The arch of a service robot ends in a crown, and this part is its rear and upper skin. Datum: the middle of the seam on top of the uprights, with d back from the arch's front and s up along it. Below, the skin continues upright covers that are 480 mm wide at d 3, 500 at d 50, and 66 deep with 10 mm rear corners. In front it meets a face panel at d 3. The arch's opening is 428 mm wide, has 56 mm upper corners and reaches s 98. A steel bridge offers M4 nuts at d 61.5, s 116, x ±60 and ±168. Through the top stand a camera turret, 62 × 50 mm with 24 mm corners at d 36, and a stop button at x -155, d 40, with a 30 mm head up to s 172, 4 mm lower when latched; its stem must be shielded from knocks. The skin goes on from above. This robot needs 100 a year, and a larger series uses the same skin.

The shape is curved in two directions and has to match its neighbours' edges. Because a larger series shares it, a mould is justified: ABS, 3 mm thick, thinning to about 2.4 mm at the top's front edge and at the guard's rim, painted, with 0.6° of draft.

The lower edge repeats the upright covers' section, flare and rear corners included, so the lines run through the seam. The rear wall leans in by its draft and has its inner face at about d 61.8 beside the nuts. Four M4 screws therefore pull it onto the bridge with almost no gap.

The turret's opening has 0.3 mm of clearance all round, and the skin slides down over turret and button together.

Round the button rises a conical guard with its rim at s 156. It shields the stem and the head's lower edge from the side. The head stands 16 mm above the rim, and 12 mm when latched, so a hand can still grasp and turn it.

The part in CadQuery (millimetres):

```python
"""Crown cover. x runs across, y is d, and z is s + 1050: the origin lies 1050 mm below the seam, along the arch."""

import math
import cadquery as cq


def tan(angle): return math.tan(math.radians(angle))


def both(points):
    """The points and their images across the middle plane."""
    return [(side * p[0], *p[1:]) for side in SIDES for p in points]


def whole(half):
    """A closed outline from its right half."""
    return half + [(-p[0], *p[1:]) for p in reversed(half)]


SIDES = (1, -1)
HALF_W = 250
EDGE_X = 240
INNER_X = 214
RIM_D = 3
FLARE_D = 50
ARCH_D = 66
BACK_R = 10
SEAM_HIGH = 1050
WALL = 3
GAP = 0.2
DRAFT = 0.6
CROWN_TOP, CROWN_DROP, CROWN_X, CROWN_SPRING, CROWN_FLARE, CROWN_FLAT = 1190, 11, 150, 1090, 26, 1215.2
LINING_S = 1148
CROWN_SCREWS = both([(60, 1166), (168, 1166)])
BRIDGE_S = 1180
STOP_X, STOP_D, TURRET_D, TURRET_W, TURRET_L = -155, 40, 36, 62, 50
STOP_GUARD_H = 18


def upright(y): return cq.Workplane("XZ", origin=(0, y, 0))


def crown_section(d, flare, wall, foot):
    full, rise = EDGE_X + (HALF_W - EDGE_X) * flare - wall, CROWN_FLARE * flare - wall
    spring, eave = CROWN_SPRING + CROWN_FLARE * flare / 2, CROWN_TOP - CROWN_DROP + rise
    low, knee, high = [(full - (s - SEAM_HIGH) * tan(DRAFT), s) for s in (foot, spring, spring + 0.6 * (eave - spring))]
    reach = 0.6 * (full - CROWN_X)
    shoulder = (CROWN_X + reach, eave - reach * 2 * CROWN_DROP / CROWN_X)
    outline = whole([low, knee, high, shoulder, (CROWN_X, eave)])
    return (
        upright(d)
        .moveTo(*outline[0])
        .lineTo(*outline[1])
        .bezier(outline[2:5], includeCurrent=True)
        .bezier([(0, eave + 2 * CROWN_DROP), outline[5]], includeCurrent=True)
        .bezier(outline[6:9], includeCurrent=True)
        .lineTo(*outline[9])
        .close()
    )


def crown_back(s):
    return ARCH_D - (s - SEAM_HIGH) * tan(DRAFT)


def crown_body(wall=0):
    """The white crown, or with a wall the room inside it."""
    foot = SEAM_HIGH + GAP - 5 * wall
    behind = (
        cq.Workplane("YZ", origin=(-300, 0, 0))
        .polyline([(crown_back(1000) - wall, 1000), (80, 1000), (80, 1300), (crown_back(1300) - wall, 1300)])
        .close()
        .extrude(600)
    )
    sections = [
        crown_section(RIM_D, 0, wall * 1.2, foot),
        crown_section((RIM_D + FLARE_D) / 2, 0.75, wall * 1.1, foot),
        crown_section(FLARE_D, 1, wall, foot),
    ]
    flat = cq.Workplane(origin=(0, 0, CROWN_FLAT)).box(200, 80, 1300 - CROWN_FLAT, centered=(True, False, False))
    # guard round the stop button
    guard = cq.Solid.makeCone(
        23 - wall, 20.5 - wall, STOP_GUARD_H + 2 * wall, pnt=cq.Vector(STOP_X, STOP_D, BRIDGE_S + 8)
    )
    return (
        crown_section(FLARE_D, 1, wall, foot)
        .extrude(-20)
        .cut(behind)
        .faces(">Y")
        .edges()
        .filter(lambda e: e.Center().z > foot + 1)
        .fillet(BACK_R - wall)
        .union(cq.Solid.makeLoft([s.val() for s in sections]))
        .cut(flat)
        .union(guard)
    )


def crown_room():
    lining = (
        upright(ARCH_D + 1)
        .polyline(whole([(INNER_X, 1000), (INNER_X - 1.6, LINING_S - 0.6)]))
        .close()
        .extrude(10)
        .edges("|Y")
        .edges(">Z")
        .fillet(56)
    )
    turret = (
        cq.Workplane(origin=(0, TURRET_D, BRIDGE_S))
        .rect(TURRET_W + 0.6, TURRET_L + 0.6)
        .extrude(60)
        .edges("|Z")
        .fillet(24.3)
    )
    return crown_body(WALL).union(lining).union(turret)


screw_holes = upright(ARCH_D).pushPoints(CROWN_SCREWS).circle(4.5 / 2).extrude(6)

result = crown_body().cut(crown_room()).cut(screw_holes)
```
